- An upright air cylinder is held between two fixed brackets. Its length may run up to 4.8 mm over nominal, so this part fills whatever gap is left at the top; with a nominal cylinder that is 4.8 mm.
- Cylinder end: 94 mm square, with a round collar of 45 mm in the middle and four M10 threads, 16 mm deep, on a 72 mm square.
- Bracket: 7.9 mm plate with a 45.5 mm hole for the collar and four 11 mm holes on the same 72 mm square, flat for at least 53 mm to each side of the axis.
- M10 x 25 screws pass through bracket and part into the cylinder.
- The cylinder pushes with up to 3.5 kN.
- 24 a year; indoor air with some moisture.

The gap differs from cylinder to cylinder, so the adjustment belongs in a plain flat piece whose thickness is chosen at assembly. The nominal one is 4.76 mm steel plate, laser-cut and zinc-plated.

It is 94 mm square like the cylinder's end, so the screws clamp over the full face, and it stays inside the bracket's flat area. The corners have a 6 mm radius. The middle hole is 46 mm, 0.5 mm clear all round, so the collar centres in the bracket and not here. Four 11 mm holes on the 72 mm square clear the M10 screws.

With this thickness the screws still reach 12.3 mm into the cylinder's 16 mm threads. A shim under 1.1 mm would need shorter screws.

The part in CadQuery (millimetres):

```python
"""Cylinder shim. Chosen in thickness to make up its cylinder's length, which ISO 15552 lets run 4.8 over."""

import cadquery as cq

PLATE_5 = 4.76
CLEAR = {3: 3.4, 4: 4.5, 5: 5.5, 6: 6.6, 8: 9, 10: 11, 12: 14}  # clearance holes
CAP_SIDE = 94
TIE_PITCH = 72
COLLAR = 45

result = (
    cq.Workplane("XY")
    .rect(CAP_SIDE, CAP_SIDE)
    .extrude(PLATE_5)
    .edges("|Z")
    .fillet(6)
    .faces(">Z")
    .workplane(origin=(0, 0, PLATE_5))
    .hole(COLLAR + 1)
    .faces(">Z")
    .workplane(origin=(0, 0, PLATE_5))
    .rarray(TIE_PITCH, TIE_PITCH, 2, 2)
    .hole(CLEAR[10])
)
```
